This removable cover closes the electrical compartment in an air shower's inner wall and carries the operator controls. The datum is the opening's centre in the wall's face, seen from behind, x to the right and y up.

- Opening 780 × 330 mm; the cover's face lies flush with the wall.
- A rebate 16 mm deep carries foam tape round its outer edge, 10 mm wide and 4 mm thick, to be squeezed to 2.8 mm.
- M5 threaded posts end 1.2 mm behind the wall's face at (±373, ±105). They can be 0.5 mm out of place.
- A 230 × 140 mm fascia sits centrally on the front, with M4 studs at (±100, ±55). Its 170 × 80 mm circuit board lies behind the cover.
- The back takes two upright hook feet, 16 × 271 mm, at x 330 to 346 and −330 to −314, and an M6 earth stud at (140, −95).
- Keys are pressed with 2.6 N.
- Wiped with alcohol.
- 200 a year.

The cover has to lie flush, squeeze its tape by a set amount and leave room for the controls. A shallow folded tray does all three, with a screw in the middle of each long edge besides the four at its ends.

The posts end 1.2 mm behind the wall's face, so 1.2 mm sheet resting on them comes out flush. The four edges are folded back to a depth of 13.2 mm, which leaves 2.8 mm of the 16 mm rebate for the tape. Because the screws pull the sheet onto the posts, they can't crush the tape further. The folds also stiffen a thin sheet 777 mm long, but not enough for the 746 mm between the posts at its ends. Closed-cell tape squeezed by 1.2 mm pushes back with roughly 0.1 N per mm of edge, or 0.2 N/mm on both long edges. With a second moment of area of about 1500 mm⁴, that load would bow the cover by 5 × 0.2 × 746⁴ / (384 × 210,000 × 1500) = 2.6 mm. The tape would slacken as the cover gave, and the middle would come to rest about 1 mm proud, with most of the squeeze gone. So the cover has two more 6 mm holes, at (0, ±148), and the wall's designer is asked for one more M5 post, behind the lower hole. Behind the upper hole a post would be in the way: the cover has to drop 14 mm to come off its hooks, and its top fold would land on the post after about 10 mm. There a steel spacer is welded to the cover's back instead, 14.8 mm long with a 6 mm bore, and 10 mm across, which clears the tape by 2 mm. The wall's designer is asked for an M5 nut pressed into the rebate behind it, for a 20 mm screw. Like the hooks, the spacer is a piece of its own and isn't in the program. Half the span cuts the bow to a sixteenth, under 0.2 mm.

At 777 × 327 mm the tray has a 1.5 mm gap all round. The screw holes are 6 mm, which gives M5 screws the 0.5 mm of play that the posts need.

A central 180 × 90 mm window passes the circuit board with 5 mm to spare on each side, and the fascia overlaps it by 25 mm. The back stays flat where hooks, spacer and earth stud are welded.

DC01 is laser cut and folded without special tools, and powder coat stands up to alcohol.

CAD program (build123d, mm):

```python
"""Left service panel."""

import math
from build123d import *

T = 1.2
CORNER_GAP = 0.2
CORNER_R = 2  # of cut outlines and windows
CLEAR = {3: 3.4, 4: 4.5, 5: 5.5, 6: 6.6, 8: 9, 10: 11}  # clearance holes
OPENING_Y = 390
REBATE_U = 16
GRILLE_Z, NOZZLE_PANEL_Z, SERVICE_Z = (140, 540), (680, 1680), (1680, 2010)
PANEL_GAP = 1.5
TAPE_T = 4
TAPE_SQUEEZE = 1.2
PANEL_H = REBATE_U - TAPE_T + TAPE_SQUEEZE
SCREW_INSET, PANEL_HOLE = 17, 6  # M5, with play for the bends of the rebate
SCREW_Y = OPENING_Y - SCREW_INSET
EDGE_SCREWS = [(0, s * ((SERVICE_Z[1] - SERVICE_Z[0]) / 2 - SCREW_INSET)) for s in (-1, 1)]  # keep the tape from bowing the long edges; a spacer is welded behind the upper one
RAIL_SCREW_Z = (NOZZLE_PANEL_Z[0] + SCREW_INSET, NOZZLE_PANEL_Z[1] - SCREW_INSET)
POST_SCREW_Z = {GRILLE_Z: (200, 480), NOZZLE_PANEL_Z: (730, 1030, 1330, 1630), SERVICE_Z: (1740, 1950)}
FASCIA_CUT = (180, 90)
FASCIA_THREAD, FASCIA_STUDS = 4, [(a * 100, b * 55) for a in (-1, 1) for b in (-1, 1)]
UP = (Align.CENTER, Align.CENTER, Align.MIN)


def middle(span):
    return (span[0] + span[1]) / 2


def strip(path, t, radii=()):
    """Section of folded sheet. The path runs along one face, with the metal on its left; radii: inside, bend by bend."""
    points = [Vector(*p) for p in path]
    ways = [(b - a).normalized() for a, b in zip(points, points[1:])]
    lefts = [Vector(-w.Y, w.X) for w in ways]
    with BuildSketch(mode=Mode.PRIVATE) as section:
        with BuildLine():
            for depth in (0, t):
                here = points[0] + lefts[0] * depth
                for k, (a, b) in enumerate(zip(ways, ways[1:])):
                    turn = math.atan2(a.cross(b).Z, a.dot(b))
                    setback = ((radii[k] if radii else t) + t * (turn > 0)) * math.tan(abs(turn) / 2)
                    start = points[k + 1] - a * setback + lefts[k] * depth
                    Line(here, start)
                    here = points[k + 1] + b * setback + lefts[k + 1] * depth
                    TangentArc(start, here, tangent=a)
                Line(here, points[-1] + lefts[-1] * depth)
            Line(points[0], points[0] + lefts[0] * t)
            Line(points[-1], points[-1] + lefts[-1] * t)
        make_face()
    return section.sketch


def pan(length, width, height, t, lips=(0, 0), gap=CORNER_GAP, r=0):
    """A tray on z = 0 with four flanges folded up and relieved corners; lips: returns on the flanges across x and across y; r: inside radius, if not one thickness."""
    radii, bend = [r or t] * 2, (r or t) + t
    with BuildPart(mode=Mode.PRIVATE) as tray:
        for plane, across, along, lip in ((Plane.XZ, length / 2, width / 2, lips[0]), (Plane.YZ, width / 2, length / 2, lips[1])):
            wall_top, run = height - bend * bool(lip), along - t - gap
            extrude(plane * strip([(-across, wall_top), (-across, 0), (across, 0), (across, wall_top)], t, radii), amount=along - bend, both=True)
            with BuildSketch(plane):  # the flanges run on into the corners
                with Locations(*[(s * (across - t / 2), (wall_top + bend) / 2) for s in (1, -1)]):
                    Rectangle(t, wall_top - bend)
            extrude(amount=run, both=True)
            if lip and plane == Plane.XZ:  # these returns stop short, for the punch of the last bends; beside them the flange rises to its full height
                tab = height + lip - 2 * t
                with Locations((0, 0, wall_top)):
                    with GridLocations(length - t, 2 * run - tab, 2, 2):
                        Box(t, tab, bend, align=UP)
                run -= tab + t
            if lip:
                for path in ([(across, height / 2), (across, height), (across - lip, height)], [(lip - across, height), (-across, height), (-across, height / 2)]):
                    extrude(plane * strip(path, t, radii), amount=run, both=True)
    return tray.part


def holes(plane, places, d, reach):
    """Cuts round holes through whatever lies within reach of the plane."""
    with BuildSketch(plane, mode=Mode.PRIVATE) as circles:
        with Locations(*places):
            Circle(d / 2)
    extrude(circles.sketch, amount=reach, both=True, mode=Mode.SUBTRACT)


def panel_screws(span):
    places = [(s * SCREW_Y, z) for z in POST_SCREW_Z[span] for s in (-1, 1)] + [(0, z) for z in RAIL_SCREW_Z if span == NOZZLE_PANEL_Z]
    return [(y, z - middle(span)) for y, z in places]


def wall_panel(span):
    with BuildPart(mode=Mode.PRIVATE) as panel:
        add(pan(2 * (OPENING_Y - PANEL_GAP), span[1] - span[0] - 2 * PANEL_GAP, PANEL_H, T))
        holes(Plane.XY, panel_screws(span), PANEL_HOLE, T)
    return panel.part


with BuildPart() as panel:
    add(wall_panel(SERVICE_Z))
    with BuildSketch():
        RectangleRounded(*FASCIA_CUT, CORNER_R)
    extrude(amount=T, mode=Mode.SUBTRACT)
    holes(Plane.XY, FASCIA_STUDS, CLEAR[FASCIA_THREAD], T)
    holes(Plane.XY, EDGE_SCREWS, PANEL_HOLE, T)

result = panel.part
```
